Design the seal between the back of a stainless indicator case and its removable cover. It must keep out splashes at -10 to 40 °C, and the cover is opened now and then for service.

All positions are from the centre of the cover. The case presents a flat rim with a 188 x 126 mm opening, corners 6 mm. The cover is 226 x 164 mm with 4 mm corners. Ten M4 screws pass at (0, ±74.5), (±84, ±74.5) and (±105.5, ±42).

At each screw a rivet nut's head, 9 mm across and 1 mm high, stands on the rim. A loose steel ring, 10 mm outside and 2.5 mm high, goes on top of it and stops the cover. The rings must not fall out while the cover is off. The seal should be squeezed by 25 to 35%. Yearly need: 3,000.

Head and ring hold the cover 1 + 2.5 = 3.5 mm from the rim. Foam of 5 mm, a stock thickness, is then squeezed by 30%, in the middle of the range. Closed-cell EPDM takes up no water and stays soft in the cold. An adhesive face keeps it on the case when the cover comes off.

It is cut in one piece on a steel-rule die, so there are no joints. The outline matches the cover and the opening matches the rim's, which gives a strip 19 mm wide.

The ten holes are 9.5 mm: they clear the 9 mm nut heads and grip the 10 mm rings. Inside each hole, 6.75 mm of foam separates the screw from the case's interior. Outside it, 2.75 mm remains, enough for the die to cut cleanly.

The model, in CadQuery:

```python
"""Gasket."""

import cadquery as cq

WIDTH = 230
HEIGHT = 168
OPENING, OPENING_CORNER = (188, 126), 6
COVER, COVER_CORNER = (WIDTH - 4, HEIGHT - 4), 4
SCREW_INSET = 9.5
SCREW_PITCH = 84
SCREWS = [(k * SCREW_PITCH, s * (HEIGHT / 2 - SCREW_INSET)) for s in (1, -1) for k in (-1, 0, 1)]
SCREWS += [(s * (WIDTH / 2 - SCREW_INSET), k * SCREW_PITCH) for s in (-1, 1) for k in (-0.5, 0.5)]
GASKET_T = 5
GASKET_HOLE = 9.5

opening = (
    cq.Workplane("XY")
    .box(*OPENING, GASKET_T, centered=(True, True, False))
    .edges("|Z")
    .fillet(OPENING_CORNER)
)

result = (
    cq.Workplane("XY")
    .box(*COVER, GASKET_T, centered=(True, True, False))
    .edges("|Z")
    .fillet(COVER_CORNER)
    .cut(opening)
    .faces(">Z")
    .workplane(origin=(0, 0, GASKET_T))
    .pushPoints(SCREWS)
    .hole(GASKET_HOLE)
)
```
